In a robot wrist, the neck turns with the forearm's roll axis and carries the bend axis, which crosses it at right angles. From that crossing, the roll reducer's face lies 175 mm behind (12 M10 on 106 mm, spigot 91 mm), the bend reducer's face 76 mm to the left (14 M10 on 90 mm, spigot 42 mm, with a 20 × 42 × 12 bearing right behind it), and a 65 × 90 × 13 support bearing with a 10 mm wide seal sits in the right side, no further out than 70 mm. Inside run an 86 mm bearing sleeve with a 91 mm collar, on the roll axis, and a pair of bevel gears 84 mm across; a 130 mm seal runs round the rear end. The fork swings round it by 125° either way, and leaves 75 mm of radius about the bend axis and, back to 147 mm behind the crossing, 108 mm across the stem. For either axis a 6 mm zero pin stands out by 4 mm, in line with its mate on the next link. Either axis can put 2,900 N m into it, and 300 are needed yearly.

Two crossed cylinders follow from the two axes: a stem 104 mm across and a head of up to 114 mm, both inside the fork's room. Ductile iron, sand cast lying flat, gives this hollow shape with one core, and three set-ups reach every seat.

The bevel gears need an 87 mm bore, and the sleeve an 86 mm seat. A cast relief ahead of that seat leaves the stem's thinnest ring 104 mm outside and 89 mm inside. Its section modulus is 51,000 mm³, so 2,900 N m gives 57 MPa.

At the rear the stem widens to 130 mm, because the M10 threads on 106 mm need metal round them. A step there takes a hardened ring for the seal's lip, as bare iron would wear. Dowel holes in both reducer faces keep the axes' zero if a joint ever slips.

At 125° the fork's edge lies 147 mm behind the crossing and 57 mm off the roll axis, and would cut 2.8 mm into the front of a collar that is round all over. So a sloping flat is cast into the collar at top and bottom, from 53 mm off the roll axis at 148 mm behind the crossing to 65 mm at 156 mm, which leaves a gap of 2.8 mm. The flats end outside the stem's 104 mm, so its thinnest ring stays the weakest.

The fork would also strike a zero pin on top of the collar, so the roll axis has its pin on the collar's left side. Its mate on the forearm must move a quarter turn, from the top to the left side, and that is asked of the forearm's designer.

CAD program (CadQuery, mm):

```python
"""Wrist neck."""

import math
import cadquery as cq

PITCH = {10: 1.5}
LEAD_IN = 0.8
BEARING_FIT = 0.011
DRILL_POINT, LONG_DRILL_POINT = 140, 118


def spread(count, start=0):
    return tuple(start + k * 360 / count for k in range(count))


def polar(radius, angle):
    return radius * math.cos(math.radians(angle)), radius * math.sin(math.radians(angle))


def ring(plane, circle, angles):
    return cq.Workplane(plane).pushPoints([polar(circle / 2, angle) for angle in angles])


def turned(plane, *corners):
    """Revolved about the plane's y axis, through corners (diameter, height)."""
    return (
        cq.Workplane(plane)
        .polyline([(d / 2, height) for d, height in corners])
        .close()
        .revolve(360, (0, 0, 0), (0, 1, 0))
    )


def bored(places, *corners):
    """What a hole of this half section takes away at each place."""
    tool = turned("XZ", (0, 0), *corners).val()
    return places.eachpoint(lambda place: tool.moved(place), useLocalCoordinates=True)


def tapped(places, d, depth):
    pitch = PITCH[d]
    core, drilled = d - pitch, depth + 2.5 * pitch
    tip = drilled + core / 2 / math.tan(math.radians(DRILL_POINT / 2))
    return bored(places, (d, 0), (d, -depth), (core, -depth), (core, -drilled), (0, -tip))


def sunk(places, d, depth):
    """Counterbores and other flat-bottomed holes that fit nothing."""
    return places.circle(d / 2).extrude(-depth)


def seat(places, d, depth):
    """Bored seats with a lead-in."""
    return bored(places, (d + 2 * LEAD_IN, 0), (d, -LEAD_IN), (d, -depth), (0, -depth))


def bearing_seat(name):
    """The middle of M7."""
    return round(BEARINGS[name][1] - BEARING_FIT, 3)


def reamed(places, d, depth):
    """H7 holes for pins."""
    tip = depth + d / 2 / math.tan(math.radians(LONG_DRILL_POINT / 2))
    return bored(places, (d, 0), (d, -depth), (0, -tip))


ZERO_PIN_D = 6
ZERO_PIN_DEPTH = 8
DOWEL_D = 10
DOWEL_DEPTH = 9
A4_FLANGE_TO = 30
A4_BOLT_CIRCLE, A4_BOLT_ANGLES = 106, tuple(angle for k, angle in enumerate(spread(14, 90)) if k % 7)
A5_BOLT_CIRCLE, A5_BOLT_ANGLES = 90, spread(14)
A5_DOWEL_CIRCLE = 62
A5_WHEEL_BACK = 60
BEARINGS = {  # the ball bearings have the wider clearance C3, as their tight seats take 0.009 to 0.017 of it
    "6004": (20, 42, 12), "61913": (65, 90, 13),
}
WRIST_FRONT = -205
NECK_REAR = WRIST_FRONT + A4_FLANGE_TO
NECK_STEM_D, NECK_HEAD_D, NECK_LEFT, NECK_RIGHT, NECK_BORE = 104, 114, 76, -69, 86
SLEEVE_COLLAR_D = 91
SLEEVE_RECESS = 12
NECK_SEAL, NECK_FLOOR = 12, 50  # the seal and its race stay 2 clear of the support bearing
NECK_GEAR_BORE, NECK_GEAR_FLOOR = 87, 43
NECK_COLLAR_D, NECK_RACE_BORE, NECK_RACE_WIDTH = 130, 124, 14
NECK_RELIEF = [(-148, 53), (-136, 53), (-136, 70), (-160, 70)]  # x, z: cleared at top and bottom of the collar for the fork's edge at 125 degrees
NECK_BEARING_FLOOR = NECK_RIGHT + NECK_SEAL + BEARINGS["61913"][2]

# Planes facing out of the part
A4_CARRIER = cq.Plane((NECK_REAR, 0, 0), (0, 1, 0), (-1, 0, 0))
A5_CARRIER = cq.Plane((0, NECK_LEFT, 0), (1, 0, 0), (0, 1, 0))
A5_WHEEL = cq.Plane((0, A5_WHEEL_BACK, 0), (1, 0, 0), (0, 1, 0))
NECK_SUPPORT = cq.Plane((0, NECK_RIGHT, 0), (1, 0, 0), (0, -1, 0))
NECK_GEAR = cq.Plane((0, NECK_BEARING_FLOOR, 0), (1, 0, 0), (0, -1, 0))
NECK_ZEROS = [  # the first on the left, out of the fork's way
    cq.Plane((NECK_REAR + 20, NECK_COLLAR_D / 2, 0), (1, 0, 0), (0, 1, 0)),
    cq.Plane((0, 46, NECK_HEAD_D / 2 - 1), (1, 0, 0), (0, 0, 1)),
]


def neck_skin():
    stem = turned(
        "ZX",
        (0, NECK_REAR), (NECK_COLLAR_D, NECK_REAR), (NECK_COLLAR_D, NECK_REAR + 25),
        (NECK_STEM_D, NECK_REAR + 35), (NECK_STEM_D, 0), (0, 0),
    )
    head = turned(
        "XY",
        (0, NECK_RIGHT), (NECK_HEAD_D - 3, NECK_RIGHT), (NECK_HEAD_D, 0),
        (NECK_HEAD_D - 4, NECK_LEFT), (0, NECK_LEFT),
    )
    skin = stem.union(head)
    for side in (1, -1):  # flats on the collar
        skin = skin.cut(
            cq.Workplane("XZ")
            .polyline([(x, side * z) for x, z in NECK_RELIEF])
            .close()
            .extrude(NECK_COLLAR_D / 2, both=True)
        )
    return skin


def neck_room():
    along = turned(
        "ZX",
        (0, NECK_REAR - 40), (NECK_BORE - 6, NECK_REAR - 40), (NECK_BORE - 6, -74),
        (NECK_BORE + 3, -70), (NECK_BORE + 3, -20), (0, -20),
    )
    across = turned(
        "XY",
        (0, NECK_RIGHT - 40), (NECK_BORE - 6, NECK_RIGHT - 40), (NECK_BORE - 6, NECK_FLOOR), (0, NECK_FLOOR),
    )
    return along.union(across)


def make_wrist_neck():
    race = (
        cq.Workplane("YZ", origin=(NECK_REAR, 0, 0))
        .circle(NECK_COLLAR_D / 2 + 1)
        .circle(NECK_RACE_BORE / 2)
        .extrude(NECK_RACE_WIDTH)
    )
    neck = neck_skin().cut(neck_room()).cut(race)

    cuts = [
        seat(cq.Workplane(A4_CARRIER), SLEEVE_COLLAR_D, SLEEVE_RECESS),
        seat(cq.Workplane(A4_CARRIER).workplane(offset=-SLEEVE_RECESS), NECK_BORE, 95),
        tapped(ring(A4_CARRIER, A4_BOLT_CIRCLE, A4_BOLT_ANGLES), 10, 17),
        seat(cq.Workplane(NECK_SUPPORT), bearing_seat("61913"), NECK_BEARING_FLOOR - NECK_RIGHT),
        sunk(cq.Workplane(NECK_GEAR), NECK_GEAR_BORE, NECK_GEAR_FLOOR - NECK_BEARING_FLOOR),
        seat(cq.Workplane(A5_CARRIER), bearing_seat("6004"), NECK_LEFT - A5_WHEEL_BACK),
        sunk(cq.Workplane(A5_WHEEL), 37, A5_WHEEL_BACK - NECK_FLOOR),
        tapped(ring(A5_CARRIER, A5_BOLT_CIRCLE, A5_BOLT_ANGLES), 10, 19),
        reamed(ring(A4_CARRIER, A4_BOLT_CIRCLE, (90,)), DOWEL_D, DOWEL_DEPTH),
        reamed(ring(A5_CARRIER, A5_DOWEL_CIRCLE, (90, 270)), DOWEL_D, DOWEL_DEPTH),
    ]
    cuts += [reamed(cq.Workplane(plane), ZERO_PIN_D, ZERO_PIN_DEPTH) for plane in NECK_ZEROS]
    for cut in cuts:
        neck = neck.cut(cut)
    return neck


result = make_wrist_neck()
```
